- A sprung bolt that locks a hand-turned joint. The operator pulls it up by a knob to free the joint.
- Datum: the housing's mouth, up positive.
- Housing: bore 16 up to +52, then 8.2 through an end wall to +56.
- The lock plate lies 2.5 below the mouth, is 10 thick, and has holes of 16.3.
- Spring: 11.5 outside, 9.5 inside, 28 long, pressing against the end wall. It must not be squeezed below 16.
- Knob: M8 thread, 12 deep, resting on the housing's top when locked.
- Load: 17 kN across the bolt, between housing and plate.
- Outdoors, greased, used many times a day.
- 150 a year.

The bolt is in single shear across a 2.5 mm gap, so strength and a close fit decide it. At 15.9 mm diameter 17 kN gives 86 MPa of shear. Bending asks more: the load's middle lies 6.75 mm below the mouth, and the moment peaks about 5 mm inside the housing, at 155 N m or 390 MPa. So the bar must be 42CrMo4 quenched and tempered, with a yield of 750 MPa, which leaves a factor of 1.9. 0.1 mm of play lets the bolt slide when greased. I turn it from bar in one piece, 80 mm long.

The tip stands 12 mm out of the housing, so it goes 9.5 mm into the plate. A 1 mm chamfer helps it find the hole. The thick part is 36 mm long, which keeps 24 mm guided in the housing when locked.

Above it a 9.2 mm step centres the spring. The step is also the stop: after 12 mm of pull it meets the end wall, where the hole is only 8.2 mm. The tip is then level with the mouth and the spring is at 16 mm. The tail is 8 mm, with a 6 mm relief before the M8 thread, so the knob screws down fully.

The model, in CadQuery:

```python
"""Slew bolt."""

import cadquery as cq

SLEW_LOCK = (16, 12, 56, 52)
BOLT_TRAVEL = 12
BOLT_PLAY = 0.1
BOLT_STEP = 9.2
BOLT_TAIL = 8
KNOB_THREAD = 12
BOLT_SPRING_L = 28

d, out, length, depth = SLEW_LOCK
lead = 1

result = (
    cq.Workplane("XY", origin=(0, 0, -out))
    .circle((d - BOLT_PLAY) / 2)
    .extrude(out + depth - BOLT_SPRING_L)
    .faces(">Z").workplane()
    .circle(BOLT_STEP / 2)
    .extrude(BOLT_SPRING_L - BOLT_TRAVEL)
    .faces(">Z").workplane()
    .circle(BOLT_TAIL / 2)
    .extrude(BOLT_TRAVEL + length - depth)
    .faces(">Z").workplane()
    .circle(6 / 2)
    .extrude(3)
    .faces(">Z").workplane()
    .circle(BOLT_TAIL / 2)
    .extrude(KNOB_THREAD - 3)
    # the ends have lead-ins
    .faces("<Z or >Z").edges()
    .chamfer(lead)
)
```
